An undriven cart wheel turns with this short shaft, and 80 are needed a year. From the wheel's middle, the hub reaches 60 mm each way, with a 100 mm bore and a 28 x 16 key. Roller bearings 90 x 160 x 40 are centred 125 mm each way, each clamped by an M85 x 2 locknut 19 mm wide. Between hub and bearing, a seal for 110 mm runs on the shaft itself on the inboard side, and on a loose ring of 45 mm length outboard. The covers' floors are 175 mm from the middle, and the shaft may be set 5 mm to either side. The wheel carries 77 kN, plus 8 kN sideways at its 175 mm radius. Grease reaches the bearings; grit stays outside.

One collar does three jobs. At 110 mm diameter, from 60 to 105 mm inboard, it stops the hub, stops the inner bearing and carries the seal. Wheel, ring and outer bearing all go on from the other end.

The wheel load bends the middle by 38.5 kN x 125 mm = 4.8 kN m, and the side load adds 0.7. At the 100 mm seat, less its keyway, that is 63 MPa in rotating bending, which C45 takes without hardening.

The 90 mm journals end 2 mm short of the bearings' outer faces, so the nuts clamp the rings and not the shaft. A relief 6 mm wide separates journal and thread. At 330 mm overall, each end clears its cover by 10 mm, and by 5 mm when the wheel is shifted.

The shaft is turned between centres, the keyway is milled, and the seats are ground. The inner corners beside the seats, at 60 and 105 mm inboard and 59 mm outboard, have a radius of 0.8 mm: no grinding wheel can make them sharp, and in rotating bending cracks start at a sharp corner. The radius clears the hub's 1 mm chamfer and the bearing's 2 mm corner, and outboard it ends 0.2 mm short of the loose ring.

CAD program (FreeCAD, mm):

```python
"""Idle shaft."""

import FreeCAD as App
import Part
from FreeCAD import Vector

WHEEL_KEY = (28, 16, 100, 10, 6.4)
HUB_HALF = 60
WHEEL_SEAT = 100
JOURNAL = 90
COLLAR = 110
NUT_THREAD = 85
S6 = 0.08
M6 = 0.02
SEAT_FILLET = 0.8  # clears the hub's 1 mm chamfer and the bearing's 2 mm corner
WHEEL_BEARING = (JOURNAL, 160, 40)  # 22218: bore, outside, width
BEARING_Z = 125
BEARING_IN, BEARING_OUT = BEARING_Z - WHEEL_BEARING[2] / 2, BEARING_Z + WHEEL_BEARING[2] / 2
LOCKNUT_W = 19
STUB_END = BEARING_OUT + LOCKNUT_W + 1


def turned(profile, corners):
    """A round piece from its (radius, z) outline, with a radius in these inner corners."""
    outline = Part.makePolygon([Vector(r, 0, z) for r, z in [*profile, profile[0]]])
    part = Part.Face(outline).revolve(Vector(0, 0, 0), Vector(0, 0, 1), 360)
    edges = [e for e in part.Edges if isinstance(e.Curve, Part.Circle)
             and any(abs(e.Curve.Radius - r) < 1e-3 and abs(e.Curve.Center.z - z) < 1e-3 for r, z in corners)]
    return part.makeFillet(SEAT_FILLET, edges)


def shaft_profile(start, steps):
    """Outline of a stepped shaft; a step is (diameter, z of its end, lead-in chamfer)."""
    points, sizes = [(0, start)], [0, *[step[0] for step in steps], 0]
    for k, (d, end, edge) in enumerate(steps):
        r = d / 2
        points += [(r - edge, start), (r, start + edge)] if edge and d > sizes[k] else [(r, start)]
        points += [(r, end - edge), (r - edge, end)] if edge and d > sizes[k + 2] else [(r, end)]
        start = end
    return [*points, (0, start)]


def shaft_keyway(key, diameter, z):
    """The room of a closed keyway on the +X side of a shaft."""
    x = diameter / 2 - key[3]
    r = key[0] / 2
    low, high = z - key[2] / 2 + r, z + key[2] / 2 - r
    a, b = Vector(x, -r, low), Vector(x, -r, high)
    c, d = Vector(x, r, high), Vector(x, r, low)
    slot = Part.Wire([
        Part.LineSegment(a, b).toShape(),
        Part.Arc(b, Vector(x, 0, high + r), c).toShape(),
        Part.LineSegment(c, d).toShape(),
        Part.Arc(d, Vector(x, 0, low - r), a).toShape(),
    ])
    return Part.Face(slot).extrude(Vector(key[1], 0, 0))


THREAD_RELIEF = (NUT_THREAD - 3, 6)  # diameter, width
JOURNAL_END = BEARING_OUT - 2  # short of the bearing's face, so that the locknut clamps the ring
THREAD_START = JOURNAL_END + THREAD_RELIEF[1]
STUB_STEPS = [(NUT_THREAD, -THREAD_START, 1.5), (THREAD_RELIEF[0], -JOURNAL_END, 0), (JOURNAL + M6, -BEARING_IN, 1), (COLLAR, -HUB_HALF, 1),
              (WHEEL_SEAT + S6, HUB_HALF - 1, 1), (JOURNAL + M6, JOURNAL_END, 1), (THREAD_RELIEF[0], THREAD_START, 0), (NUT_THREAD, STUB_END, 1.5)]
IDLE_SHAFT = (-STUB_END, STUB_STEPS, [(WHEEL_KEY, WHEEL_SEAT, 0)])
# Where the ground seats meet their shoulders: (radius, z)
SEAT_CORNERS = [((JOURNAL + M6) / 2, -BEARING_IN), ((WHEEL_SEAT + S6) / 2, -HUB_HALF), ((JOURNAL + M6) / 2, HUB_HALF - 1)]


def shaft(start, steps, keyways):
    part = turned(shaft_profile(start, steps), SEAT_CORNERS)
    for keyway in keyways:
        part = part.cut(shaft_keyway(*keyway))
    return part


result = shaft(*IDLE_SHAFT)
Part.show(result)
```
